Carries a short swinging shaft on two ball bearings, in a carton machine that has five such shafts.

- Bearings: 6001, 28 outside and 8 wide. They are pressed onto the shaft against a collar and span 32 or 34 mm overall. In the longer case one stands 2 mm out of the block and centres it in the part behind. In the shorter case the part behind has a 22 mm hole round the shaft's axis, and closes the bore over the outer ring.
- Datum: the mounting face. It has four M4 threads on a 27 mm square round the shaft's axis.
- A crank or hub turns on the same shaft from 42 mm above this face. Everything, screw heads included, stays below that.
- Worst loads, sideways on the shaft: on one, 38 N at 345 mm and 10 N at 225 mm; on the others, 211 N at 62 mm and 49 N at 111 mm, both the same way.
- Quick swings, about 600 an hour, in dusty air. 150 a year.

Both bearings sit in one bore made in one cut, so they line up without adjustment. The block is milled from aluminium 6061 and anodised, 36 x 36 x 37.5 mm.

The bore is 27.98 mm, a light press fit, and 32.2 ± 0.1 mm deep from the mounting face, with a 0.5 mm lead-in. The shaft goes in with both its bearings on and the block warmed from 20 to 80 °C, which opens the bore by 0.04 mm; pressed in cold, the leading bearing would be driven through its balls. A 22 mm hole continues through the far end; its rim stops the outer ring and doesn't touch the inner one.

A bore 32 mm deep would have no depth to spare over bearings that span 32 mm. Where the part behind closes it, a bore cut 0.1 mm shallow would let the screws clamp both bearings through their balls. The extra 0.2 mm leaves at least 0.1 mm free. The warm bore is loose on the bearings, so the longer pair could drop to the rim and stand only 1.8 mm out. It therefore stands upright in a sleeve with a recess 2 mm deep, and the warm block is lowered over it until the mounting face meets the sleeve, and left there to cool. One bearing then stands 2 mm out, and the other stops about 0.2 mm short of the rim, where the press fit holds it.

The height comes from the crank. Four M4 cap screws pass through the whole block, and their 4 mm heads end at 41.5 mm, half a millimetre below it.

The long arm makes 38 x 345 + 10 x 225 = 15,400 N mm at the mounting face, and the crank's load 211 x 62 + 49 x 111 = 18,500. The two screws farthest from the tipping edge, at 31.5 mm, then take about 290 N each, which is little for M4.

CAD program (build123d, mm):

```python
"""Bearing block."""

from build123d import *

def span(width, middle=0):
    return middle - width / 2, middle + width / 2


def grid(xs, ys, zs=(0,)):
    return [(x, y, z) for x in xs for y in ys for z in zs]


def square(pitch, z=0):
    return grid(span(pitch), span(pitch), [z])


LEFT, RIGHT, FRONT, BACK, DOWN, UP = (Vector(v) for v in ((-1, 0, 0), (1, 0, 0), (0, -1, 0), (0, 1, 0), (0, 0, -1), (0, 0, 1)))
ORIGIN = [(0, 0, 0)]
CLEAR = {3: 3.4, 4: 4.5, 5: 5.5, 6: 6.6, 8: 9, 10: 11, 12: 13}  # ISO 273 clearance holes
BEARINGS = {"6001": (12, 17.1, 28, 8), "6202": (15, 21.4, 35, 11), "698": (8, 11.5, 19, 6),
        "626": (6, 10.2, 19, 6)}  # bore, inner ring, outside, width
LEAD_IN = 0.5
BLOCK, BLOCK_LENGTH, BLOCK_SEAT, BLOCK_HOLES = 36, 37.5, 32.2, square(27)  # the seat is 0.2 deeper than the bearings span, so that no screw clamps through the balls
BLOCK_BORE = BEARINGS["6001"][2] - 0.02  # N7


def boss(d, points, way, length, mode=Mode.ADD):
    with Locations(*[Plane(p, z_dir=way) for p in points]):
        Cylinder(d / 2, length, align=(Align.CENTER, Align.CENTER, Align.MIN), mode=mode)


def drill(d, points, way, depth):
    """Holes; one of a thread's nominal size is tapped."""
    boss(d, points, way, depth, Mode.SUBTRACT)


def lead_in(d, points, way):
    """The chamfer at a bore's mouth."""
    with Locations(*[Plane(p, z_dir=way) for p in points]):
        Cone(d / 2 + LEAD_IN, d / 2, LEAD_IN, align=(Align.CENTER, Align.CENTER, Align.MIN), mode=Mode.SUBTRACT)


def outline(points, radius=0, plane=Plane.XY):
    with BuildSketch(plane) as sketch:
        with BuildLine():
            Polyline(*points, close=True)
        make_face()
        if radius:
            fillet(sketch.vertices(), radius)
    return sketch.sketch


def panel(x, y, radius=0, plane=Plane.XY):
    return outline([(x[0], y[0]), (x[1], y[0]), (x[1], y[1]), (x[0], y[1])], radius, plane)


with BuildPart() as part:
    extrude(panel(span(BLOCK), span(BLOCK), 3), BLOCK_LENGTH)
    drill(BLOCK_BORE, ORIGIN, UP, BLOCK_SEAT)
    lead_in(BLOCK_BORE, ORIGIN, UP)
    drill(22, ORIGIN, UP, BLOCK_LENGTH)
    drill(CLEAR[4], BLOCK_HOLES, UP, BLOCK_LENGTH)

result = part.part
```
